On the wheel shaft of a truck's gearbox, something must keep the crown wheel at its distance from a taper roller bearing. Measured from the back of the bearing's inner ring, a 0.5 mm shim begins at 29.25 mm, and the crown wheel follows it. The shaft is 35 mm in diameter up to 27.75 mm and 32 beyond. The ring's back face reaches out to 47 mm, and the rollers' cage turns outside that. An M10 end bolt clamps the whole row with about 27 kN. Everything turns together in fluid gear grease. We need 100 a year.

Clamping force is the only real load, so a plain sleeve does the job. It is turned and parted from C45 bar in one chucking, which keeps its two ends parallel; a tilted end would tilt the crown wheel.

Its length is 29.25 mm, and the shim takes up the tolerances of the row. The bore of 35.2 mm slides over the 35 mm shaft without locating on it. The outside is 44 mm, which stays within the bearing ring's 47 mm face and clear of the cage.

All four edges have 0.5 mm chamfers, so no burr holds the faces apart. That leaves end faces from 36.2 to 43 mm, or 423 mm². The bolt's 27 kN presses on them with 64 MPa, far below the yield of C45, so the steel needs no hardening.

The model, in FreeCAD:

```python
"""Crown spacer."""

import FreeCAD as App
import Part
from FreeCAD import Vector

WHEEL_BEARING = (35, 72, 18.25, 17, 15)
CUP_X = 22
CROWN_X = (70, 112)
SHIM_T = 0.5  # shims are chosen on assembly for the bevel gears' mesh and the wheel bearings' preload


def make_crown_spacer():
    long = CROWN_X[0] - CUP_X - WHEEL_BEARING[2] - SHIM_T
    spacer = Part.makeCylinder(44 / 2, long).cut(Part.makeCylinder(35.2 / 2, long))
    rims = [e for e in spacer.Edges if isinstance(e.Curve, Part.Circle)]
    return spacer.makeChamfer(0.5, rims)


result = make_crown_spacer()
Part.show(result)
```
